To lock a robot's joint, a steel pin with an 8 mm head and a 3 mm stem rises 3.5 mm into the way of a toothed wheel, and this part must guide it and take the blow, about 160 N sideways. With the pin's axis and the face of the plate below as datum, the plate has an 11 mm hole, 4 mm deep, and M3 threads at (3, ±9.5); the 2 mm thick teeth sweep past at 3.5 to 5.5 mm height, from the side of negative x, and their tips come within 2.25 mm of the axis. A solenoid with a foot of 13.4 x 26 mm and a 6 mm nose, just under 1 mm long, stands on top and shares the screws; six per arm, 6,000 a year.

The pin needs support below the teeth, above them, and beside them where they strike. So the guide is a block of 13 x 26 x 10.5 mm with a window for the teeth, 3.5 mm high, which leaves 0.75 mm above and below them.

The window stops 1.5 mm short of the pin's axis. The 8 mm bore therefore still holds the head's widest part at the height of the blow. Above it a 3 mm reamed hole guides the stem.

A spigot fills the plate's 11 mm hole and takes the side load, so the two M3 screws only clamp. Its wall is 1.5 mm thick. It is 3.7 mm long, 0.3 mm less than the hole is deep: at the full 4 mm, with 0.1 mm of error on each, it could bottom first and hold the block up to 0.2 mm off the plate. Now at least 0.1 mm stays free below it. A 1 mm recess on top centres the solenoid's nose over the pin.

It is milled from 7075-T6, with spigot and both bores in one holding so that they line up. Hard anodising gives the sliding pin a surface that does not gall.

The part in CadQuery (millimetres):

```python
"""Brake guide. It carries the pin below and above the teeth, and its spigot takes their blow into the plate below."""

import cadquery as cq

SLIP = 0.02  # off the radius of a spigot
CLEARANCE = {3: 3.4, 4: 4.5, 5: 5.5, 10: 11}
COLLAR_GAP = 1
COLLAR_T = 1.5
LINING_T = 1
RATCHET_T = 2
TOOTH_GAP = 0.75
PIN_R = 4
STEM_R = 1.5
PIN_STROKE = RATCHET_T + 2 * TOOTH_GAP
PIN_Z = COLLAR_GAP + COLLAR_T + LINING_T - TOOTH_GAP  # the top of the pin's head above the plate, released
GUIDE, GUIDE_SPIGOT, GUIDE_SCREWS = (13, 26, 10.5), (5.5, 3.7), ((3, -9.5), (3, 9.5))  # the spigot ends 0.3 above the floor of the plate's hole
SOLENOID_NOSE = (3, 1)

spigot_r, spigot_h = GUIDE_SPIGOT
nose_r, nose_h = SOLENOID_NOSE

spigot = cq.Workplane("XY").circle(spigot_r - SLIP).extrude(-spigot_h).faces("<Z").edges().chamfer(0.3)
pin_bore = cq.Workplane("XY", origin=(0, 0, -spigot_h)).circle(PIN_R).extrude(spigot_h + PIN_Z + PIN_STROKE)
tooth_slot = (
    cq.Workplane("XY")
    .box(GUIDE[0], GUIDE[1], PIN_STROKE, centered=(False, True, False))
    .translate((-STEM_R - GUIDE[0], 0, PIN_Z))
)

guide = (
    cq.Workplane("XY")
    .box(*GUIDE, centered=(True, True, False))
    .union(spigot)
    .cut(pin_bore)
    .cut(tooth_slot)
    .faces(">Z")
    .workplane(origin=(0, 0, 0))
    .cboreHole(2 * STEM_R, 2 * nose_r, nose_h)
    .faces(">Z")
    .workplane(origin=(0, 0, 0))
    .pushPoints(GUIDE_SCREWS)
    .hole(CLEARANCE[3])
)

result = guide
```
